Around the sides and back of a round robot, from 55 to 305 degrees counted from the front, a skirt must cover the edge of the base plate and the upper part of the wheels, 1,000 a year. The plate's underside is 100 mm above the floor and its edge at radius 218.5, with M3 threads at radius 210 at 64, 116, 166, 194, 244 and 296 degrees and notches 5.1 mm wide in to radius 212.5 at 135, 160, 200 and 225 degrees; the wheel hubs reach 210 mm out at 90 and 270 degrees, where the plate is cut away. Above sits a 3 mm shell of 225 mm outer radius, whose lower edge is at 126.4 mm and dips to 104.4 over each wheel in S-shaped steps 19 degrees long, centred 20.5 degrees before and behind it, and which needs backing so that it can't be pushed in.

The stepped upper edge and the fixing points favour a moulding, so this is one piece of painted ABS, drawn vertically with 0.6 degrees of draft. It starts 80 mm above the floor and follows the shell's edge with a 0.4 mm gap. The wall is 3 mm thick below the base plate's level and thins to about 2.5 mm at the high rear edge.

Six lugs reach under the plate to its threads. They are 2.1 mm thick, thinner than the wall, so that the painted face does not sink over them, and have 1 mm radii at the root. Their slots, 4.6 by 3.6 mm, point at the centre and give each M3 screw 0.8 mm either way, for the scatter in shrinkage.

Four rear ribs rise through the plate's notches and one stands beside each wheel. They end 5 mm above the skirt's edge, behind the shell, to back it. At the wheels they stop at radius 214.5, 4.5 mm clear of the hub.

At the wheels, a rib that starts at 100 mm like the rear ones is too weak for this. It joins the wall only up to 103 mm above the floor, and the shell's edge presses 2.9 mm above the middle of that root. On a section 2.1 mm wide and 3 mm high each newton gives 1/6.3 + 2.9/3.15 = 1.08 MPa, so ABS that yields at 40 MPa gives way at about 37 N, less than a push of the hand. So these two ribs run down to the skirt's lower edge at 80 mm, with their draft turned downward below 99 mm; their root is 23 mm high and holds about 400 N.

The wall that carries them is stiffened too. Beside each wheel it is 24 mm high, 3 mm thick and free for 197 mm between two lugs. Alone, even as an arch with both ends held fast, it takes 3/64 x 197 = 9.2 N mm of bending and 2 N of thrust for each newton. That is 9.2/36 + 2/72 = 0.28 MPa, so it yields at about 140 N, and by then the rib touches the hub. A ledge 1.9 mm thick therefore runs from lug to lug past each wheel, in to radius 216. It lies 0.1 mm inside the lugs' upper and lower faces, so that only the lugs bear on the plate. It passes the hub with 2 mm to spare when the skirt is fitted from below, makes the wall over five times as stiff against bending, and lets it hold about 200 N.

The part in build123d (millimetres):

```python
"""Rear skirt."""

import math
from build123d import *

DISC_T = 2.5
R, WALL, SEAM_GAP = 225, 3, 0.4
SKIRT_Z, SKIRT_TOP, SKIRT_DIP, SHELL_TOP = 80, 126, 104, 283
STEP_AT, STEP_HALF = 69.5, 37  # the S-shaped steps before and behind the skirt's dip over a wheel: azimuth of the first, half length
SEAM = 55  # azimuth of the shell seams
SKIRT_DRAFT = 0.6  # degrees
LUG_R = 210
LUG_W = 24
LUG_IN = 203
REAR_LUGS = (64, 116, 166, 194, 244, 296)
LEDGES, LEDGE_IN, LEDGE_GAP = (REAR_LUGS[:2], REAR_LUGS[-2:]), 216, 0.1  # they stiffen the wall from lug to lug past each wheel, and clear its hub by 2; the gap keeps them off the base plate
LUG_T, LUG_ROOT = 2.1, 1  # thinner than the wall, so that the painted face does not sink; radius at the wall
LUG_SLOT = (4.6, 3.6)  # ISO 273 coarse in width; the slots point at the centre, and take up the scatter of the shrinkage
SIDE_RIBS = (90, 270)
REAR_RIBS = (135, 160, 200, 225)
RIB_T = 2.1
RIB_IN = 214.5
RIB_RISE = 5
BASE_Z = 100
POST_H = 29.5
TRAY_Z = SHELL_TOP + POST_H
RING_H = 22.5
RING_Z = TRAY_Z + DISC_T
PLATE_Z = RING_Z + RING_H
HEIGHT = PLATE_Z + DISC_T


def tan(degrees):
    return math.tan(math.radians(degrees))


def around(azimuth, r, across=0):
    """x and y of the point r out from the centre at that azimuth, and across to its side."""
    s, c = math.sin(math.radians(azimuth)), math.cos(math.radians(azimuth))
    return (r * s + across * c, across * s - r * c)


def radial(azimuth, r=0, z=0):
    """An upright plane that faces outward: its y is up, its z points away from the centre."""
    return Plane(origin=(*around(azimuth, r), z), x_dir=(*around(azimuth, 0, 1), 0), z_dir=(*around(azimuth, 1), 0))


def outline(points, plane=Plane.XY):
    """A face inside straight lines."""
    return plane * Face(Wire.make_polygon(points))


def lathe(points, blends=(), radius=1):
    """A half section, radius and height, to be turned about z; the corners with these numbers are rounded."""
    face = outline(points)
    return Plane.XZ * (face.fillet_2d(radius, [face.vertices().sort_by_distance(points[k])[0] for k in blends]) if blends else face)


def step_line(azimuth, way, lift):
    """What lies above one step in the skirt's edge; with way 1 the edge falls as the azimuth grows."""
    high, low, far = SKIRT_TOP + lift, SKIRT_DIP + lift, 2 * R
    with BuildPart() as above:
        with BuildSketch(radial(azimuth)):
            with BuildLine():
                crest = TangentArc((-way * STEP_HALF, high), (0, (high + low) / 2), tangent=(way, 0))
                TangentArc(crest @ 1, (way * STEP_HALF, low), tangent=crest % 1)
                Polyline((way * STEP_HALF, low), (way * far, low), (way * far, HEIGHT), (-way * far, HEIGHT), (-way * far, high), (-way * STEP_HALF, high))
            make_face()
        extrude(amount=far, both=True)
    return above.part


def wheel_dip(azimuth, lift):
    """What lies above the skirt's edge, which dips between two steps over the wheel at this azimuth."""
    with BuildPart() as above:
        add(step_line(azimuth - 90 + STEP_AT, 1, lift))
        add(step_line(azimuth + 90 - STEP_AT, -1, lift), mode=Mode.INTERSECT)
    return above.part


def skirt_band(start, end, lugs, ribs, steps=(), ledges=()):
    """A grey band between two azimuths, with lugs under the base plate, ledges that join pairs of them, and ribs, listed by the edge's height, that back the white shell."""
    lean, gap = tan(SKIRT_DRAFT), math.degrees(SEAM_GAP / 2 / R)
    high = SKIRT_TOP + (WALL if steps else 0)
    outer = [(R + (BASE_Z - z) * lean, z) for z in (SKIRT_Z, high)]
    under, span = BASE_Z - LUG_T, math.degrees(LUG_W / R)

    def inside(*heights):
        return [(R - WALL + abs(BASE_Z - z) * lean, z) for z in heights]

    lug = [(LUG_IN, under), *inside(under, under - WALL), (R - 2, under - WALL), (R - 2, BASE_Z + WALL), *inside(BASE_Z + WALL, BASE_Z), (LUG_IN, BASE_Z)]
    ledge = [(r, z) for r, z in ((LEDGE_IN, under + LEDGE_GAP), (R - 2, under + LEDGE_GAP), (R - 2, BASE_Z - LEDGE_GAP), (LEDGE_IN, BASE_Z - LEDGE_GAP))]
    with BuildPart() as band:
        revolve(Rot(0, 0, start + gap - 90) * lathe(outer + inside(high, BASE_Z, SKIRT_Z)), Axis.Z, end - start - 2 * gap)
        for step in steps:
            add(step, mode=Mode.SUBTRACT)
        for a in lugs:
            revolve(Rot(0, 0, a - span / 2 - 90) * lathe(lug, (1, 6), LUG_ROOT), Axis.Z, span)
        for a, b in ledges:
            revolve(Rot(0, 0, a - 90) * lathe(ledge), Axis.Z, b - a)
        with BuildSketch(Plane.XY.offset(BASE_Z)), Locations([Pos(*around(a, LUG_R)) * Rot(0, 0, a) for a in lugs]):
            SlotOverall(*LUG_SLOT, rotation=90)
        extrude(amount=-LUG_T, mode=Mode.SUBTRACT)
        for top, azimuths in ribs.items():
            foot = [(-RIB_T / 2, -RIB_IN), (-RIB_T / 2, 2 - R), (RIB_T / 2, 2 - R), (RIB_T / 2, -RIB_IN)]
            at_wheel = top < SKIRT_TOP
            turn = BASE_Z - LUG_T / 2 if at_wheel else BASE_Z  # at a wheel the draft turns inside the ledge
            with BuildPart(mode=Mode.PRIVATE) as rib:
                extrude(outline(foot, Plane.XY.offset(turn)), amount=top + RIB_RISE - turn, taper=SKIRT_DRAFT)
                if at_wheel:  # the wall above the base plate's level is too low here to hold a rib, so it also runs down to the lower edge
                    add(Pos(0, 0, turn) * Rot(0, 180, 0) * extrude(outline(foot), amount=turn - SKIRT_Z, taper=SKIRT_DRAFT, mode=Mode.PRIVATE))
                extrude(outline([(WALL + 0.1 - R, top - 1), (-R, top - 1), (-R, top + RIB_RISE), (WALL + 1.2 - R, top + RIB_RISE)], Plane.YZ), amount=RIB_T, both=True, mode=Mode.SUBTRACT)
            add([Rot(0, 0, a) * rib.part for a in azimuths])
    return band.part


halves = [split(wheel_dip(s * 90, 0), Plane.YZ, Keep.TOP if s > 0 else Keep.BOTTOM) for s in (1, -1)]

result = skirt_band(SEAM, 360 - SEAM, REAR_LUGS, {SKIRT_DIP: SIDE_RIBS, SKIRT_TOP: REAR_RIBS}, halves, LEDGES)
```
